- Front end frame of a servo motor: it carries the motor on its machine and holds the front bearing.
- Datum: mounting face and shaft axis; "behind" is toward the motor.
- Machine: 130 mm square flange, pilot 110 h7 and 3 high, four M8 bolts on a 145 circle at 45°.
- Bearing 20 x 47 x 14, from 1 in front to 13 behind. A 75 mm retaining disc clamps its outer ring, with three M4 screws on a 60 circle.
- Shaft seal 20 x 30 x 7, its outer face 13 in front.
- Yoke tube, 116 bore and 124 outside, starts 10 behind. The 116 bore is 5.2 deep and ends in a step; an O-ring 112 x 1.5 lies on the step, and this frame must squeeze it to 1.2.
- Four M5 tie bolts on a 133 circle, 30° off the horizontal. Heads 8.5 x 3.5 must lie below the mounting face.
- Loads: 874 N radial at the bearing, 27 N m, 3 kN per tie bolt.
- Oil splash; up to 60 K warmer than the shop.
- 6,000 a year.

The bearing must stay tight while the frame warms by 60 K. Cast iron expands much like the bearing's steel; an aluminium seat would open by about 0.03 mm. Sand casting gives the flange, boss and nose in one piece, with 1° of draft on the flange's edge.

The flange is 10 mm thick, with its corners clipped on a 165 mm circle. Counterbores 4.5 mm deep put the bolt heads 1 mm below the mounting face and leave 5.5 mm of iron under them.

The bearing's seat, the disc's recess and the 115.92 mm spigot for the yoke are all turned from the back, so they can share one setting and run true. The recess's floor lies 12.8 mm behind the face, so the bearing stands 0.2 mm proud and the disc presses on it, not on the iron. A 41 mm relief keeps the turning inner ring clear. The M4 holes are blind, so no oil creeps in along their threads.

The part in OpenSCAD (millimetres):

```openscad
// Front bracket.

$fn = 192;

REGISTER_SLIP = 0.08;
LEAD_IN = 0.5;
SMALL_LEAD_IN = 0.3;
DRAFT = 1;  // degrees
PITCH = 0.7;  // M4
CLEAR = 5.5;  // M5
DIAGONALS = [45, 135, 225, 315];
FLANGE = 130;
FLANGE_T = 10;
FLANGE_CORNER_D = 165;
FLANGE_FILLET = 3;
MOUNT_PCD = 145;
MOUNT_HOLE = 9;
PILOT_D = 110;
PILOT_H = 3;
PILOT_BORE = 103;
WEB_Z = 0.5;
BOSS_D = 55;
BOSS_H = 6;
NOSE_D = 40;
NOSE_H = 13;
SEAL = [20, 30, 7];  // shaft, bore, width; its open side faces outward, toward the machine's oil
FRONT_BEARING = [20, 47, 14, 28.6, 7.9];  // 6204: bore, outside, width, inner ring, ball
FRONT_BEARING_Z = -1;
FRONT_BACK = 14;
FRONT_BEARING_END = FRONT_BEARING_Z + FRONT_BEARING[2];
FRONT_RELIEF_D = 41;  // clears the inner ring and the shield
FRONT_RELIEF = 1;
RETAINER_D = 75;
RETAINER_PLAY = 0.3;
RETAINER_R = 30;
RETAINER_NIP = 0.2;  // the outer ring, 13.88 to 14 wide, always stands proud of the retainer's recess
RETAINER_FLOOR = FRONT_BEARING_END - RETAINER_NIP;
RETAINER_ANGLES = [90, 210, 330];
RETAINER_TAP = 7.5;
RETAINER_DRILL = 9;
REGISTER_D = 116;
TIE_PCD = 133;
TIE_ANGLES = [30, 150, 210, 330];
TIE_SINK_D = 10;
TIE_SINK = 4.5;
eps = 0.01;

function unit(v) = v / norm(v);
function xy(c) = [c[0], c[1]];

// The points of an arc of radius r that rounds corner p between its neighbours a and b.
function arc(a, p, b, r, steps = 16) =
    let (
        u = unit(a - p),
        v = unit(b - p),
        half = acos(u * v) / 2,
        centre = p + unit(u + v) * r / sin(half),
        start = p + u * r / tan(half) - centre,
        from = atan2(start[1], start[0]),
        sweep = sign(cross(-u, v)) * (180 - 2 * half)
    )
    [for (i = [0:steps]) centre + r * [cos(from + sweep * i / steps), sin(from + sweep * i / steps)]];

// A closed figure; a corner [x, y, radius] is rounded.
function outline(corners) =
    let (n = len(corners))
    [for (i = [0:n - 1])
        each len(corners[i]) == 3
            ? arc(xy(corners[(i + n - 1) % n]), xy(corners[i]), xy(corners[(i + 1) % n]), corners[i][2])
            : [corners[i]]];

// The solid that a half section [radius, z] gives about Z.
module turned(corners) {
    rotate_extrude() polygon(outline(corners));
}

// The room of a blind tapped hole that runs down from z = 0.
module tapped(size, pitch, thread, depth) {
    core = (size - pitch) / 2;
    turned([[0, eps], [size / 2, eps], [size / 2, -thread], [core, -thread], [core, -depth], [0, -depth - core * tan(20)]]);
}

// Places on a circle, with X outward.
module spots(r, angles, z = 0) {
    for (a = angles) rotate([0, 0, a]) translate([r, 0, z]) children();
}

// The front bracket's cast face, from the nose out to the pilot.
front_contour = [
    [NOSE_D / 2, -NOSE_H],
    [NOSE_D / 2 + 0.5, -BOSS_H, 2],
    [BOSS_D / 2, -BOSS_H, 1.5],
    [BOSS_D / 2 + 0.5, WEB_Z, 3],
    [PILOT_BORE / 2 - 0.5, WEB_Z, 1.5],
    [PILOT_BORE / 2, -PILOT_H]
];

module flange_outline(inset = 0) {
    offset(r = FLANGE_FILLET - inset) offset(delta = -FLANGE_FILLET) intersection() {
        square(FLANGE, center = true);
        circle(d = FLANGE_CORNER_D);
    }
}

module flange() {
    hull() {
        linear_extrude(eps) flange_outline();
        translate([0, 0, FLANGE_T - eps]) linear_extrude(eps) flange_outline(FLANGE_T * tan(DRAFT));
    }
}

front_pilot = [
    [PILOT_D / 2 - LEAD_IN, -PILOT_H],
    [PILOT_D / 2, LEAD_IN - PILOT_H],
    [PILOT_D / 2, 0]
];

spigot = (REGISTER_D - REGISTER_SLIP) / 2;
front_spigot = [
    [spigot, FLANGE_T],
    [spigot, FRONT_BACK - LEAD_IN],
    [spigot - LEAD_IN, FRONT_BACK]
];

// From the back: the retainer's recess, the bearing's seat, the relief for its inner ring, and the start of the seal's bore.
recess = (RETAINER_D + RETAINER_PLAY) / 2;
seat = FRONT_BEARING[1] / 2;
relief = FRONT_RELIEF_D / 2;
seal = SEAL[1] / 2;
front_bores = [
    [recess + SMALL_LEAD_IN, FRONT_BACK],
    [recess, FRONT_BACK - SMALL_LEAD_IN],
    [recess, RETAINER_FLOOR],
    [seat + LEAD_IN, RETAINER_FLOOR],
    [seat, RETAINER_FLOOR - LEAD_IN],
    [seat, FRONT_BEARING_Z],
    [relief, FRONT_BEARING_Z],
    [relief, FRONT_BEARING_Z - FRONT_RELIEF],
    [seal, FRONT_BEARING_Z - FRONT_RELIEF]
];

module bracket() {
    difference() {
        union() {
            difference() {
                flange();
                translate([0, 0, -eps]) cylinder(r = PILOT_D / 2 - 1, h = FLANGE_T + 2 * eps);
            }
            turned(concat(
                [[seal, LEAD_IN - NOSE_H], [seal + LEAD_IN, -NOSE_H]],
                front_contour, front_pilot, front_spigot, front_bores
            ));
        }
        spots(MOUNT_PCD / 2, DIAGONALS)
            translate([0, 0, -eps]) cylinder(d = MOUNT_HOLE, h = FLANGE_T + 2 * eps);
        spots(TIE_PCD / 2, TIE_ANGLES) translate([0, 0, -eps]) {
            cylinder(d = CLEAR, h = FLANGE_T + 2 * eps);
            cylinder(d = TIE_SINK_D, h = TIE_SINK + eps);
        }
        spots(RETAINER_R, RETAINER_ANGLES, RETAINER_FLOOR)
            tapped(4, PITCH, RETAINER_TAP, RETAINER_DRILL);
    }
}

bracket();
```
